On top of a camera drive stands a threaded stud that users raise, half lower or stow, and this part guides and holds it. Measured down from the top face, it sits in a 15 mm hole through a boss that ends at 11.5 mm, and a turning gear's cap lies below at 18.8 mm. The stud's body is 9.6 mm across, with a cross pin 2.5 mm thick and 14 mm long that must be held at depths of 2.9, 7.6 and 11.9 mm; a spring 8 mm across lifts it, its foot at 17.5 mm. Users push the stud down and turn it 35 degrees clockwise to lock it low, and gear screwed onto it pulls up with 1,000 N; 2,000 a year.

A pull of 1,000 N on a small pin needs a hard-wearing wall, so the sleeve is stainless 303, turned and bored to 9.7 mm.

Each side has an upright slot, 2.6 mm wide, for the pin. At the top the pin bears on the slot's end. The two lower depths have side notches, and they lie so that tightening a thread on the stud drives the pin deeper into them.

Above each slot 1.65 mm of wall remains, 2.7 mm thick. Four such sections share the pull: 1,000 / 17.6 mm² = 57 MPa in shear.

The sleeve is pressed into its hole with 0.04 mm of interference, but the press fit doesn't carry the pull. A 16.6 mm shoulder under the boss does. The surrounding hole also closes the upper part of the slots and keeps the pin from working out. A 0.8 mm floor holds the spring and stays 0.5 mm above the turning cap.

The part in CadQuery (millimetres):

```python
"""Stud sleeve. z points up and the top face lies at z = 52.5, so a depth below that face is 52.5 - z."""

import cadquery as cq

seam_z = 41
top_z = 52.5
stud_steps, stud_sunk = (4.6, 4.4), 0.8  # the stud stands 9 proud in all; its body lies under the top face, so that gear screwed onto it clamps on that face
step_sunk = 0.3  # with the pin in the upper notch, the stud's thicker 3/8 thread lies so far under the top face, which leaves the 1/4 thread above it out as far as ISO 1222 asks
stud_pin = (2.5, 14, 2.1)
stud_z = top_z - stud_sunk
stud_travel = sum(stud_steps)
sleeve_d, sleeve_foot_d, sleeve_bore, sleeve_z, sleeve_floor = 15, 16.6, 9.7, 34.2, 0.8
bayonet_w, bayonet_l, bayonet_floor = 2.6, 3.7, 2.5


# The half section through (radius, z), ready to revolve about z.
sleeve_section = [(0, sleeve_z), (sleeve_foot_d / 2, sleeve_z), (sleeve_foot_d / 2, seam_z), (sleeve_d / 2 + 0.02, seam_z), (sleeve_d / 2 + 0.02, top_z - 0.5),
                  (sleeve_d / 2 - 0.2, top_z), (sleeve_bore / 2, top_z), (sleeve_bore / 2, sleeve_z + sleeve_floor), (0, sleeve_z + sleeve_floor)]
bayonet_top = stud_z - stud_pin[2] - (bayonet_w - stud_pin[0]) / 2
bayonet_notches = (stud_z - stud_pin[2] - stud_steps[1] - step_sunk, stud_z - stud_pin[2] - stud_travel)


def bayonet():
    slot = (
        cq.Workplane("YZ", origin=(bayonet_floor, 0, 0))
        .center(0, (bayonet_top + bayonet_notches[1]) / 2)
        .slot2D(bayonet_top - bayonet_notches[1] + bayonet_w, bayonet_w, 90)
        .extrude(sleeve_d)
    )
    notches = (
        cq.Workplane("YZ", origin=(bayonet_floor, 0, 0))
        .pushPoints([(-bayonet_l / 2, z) for z in bayonet_notches])
        .slot2D(bayonet_l + bayonet_w, bayonet_w)
        .extrude(sleeve_d)
    )
    return slot.union(notches)


result = cq.Workplane("XZ").polyline(sleeve_section).close().revolve(360, (0, 0, 0), (0, 1, 0))
for angle in (0, 180):
    result = result.cut(bayonet().rotate((0, 0, 0), (0, 0, 1), angle))
```
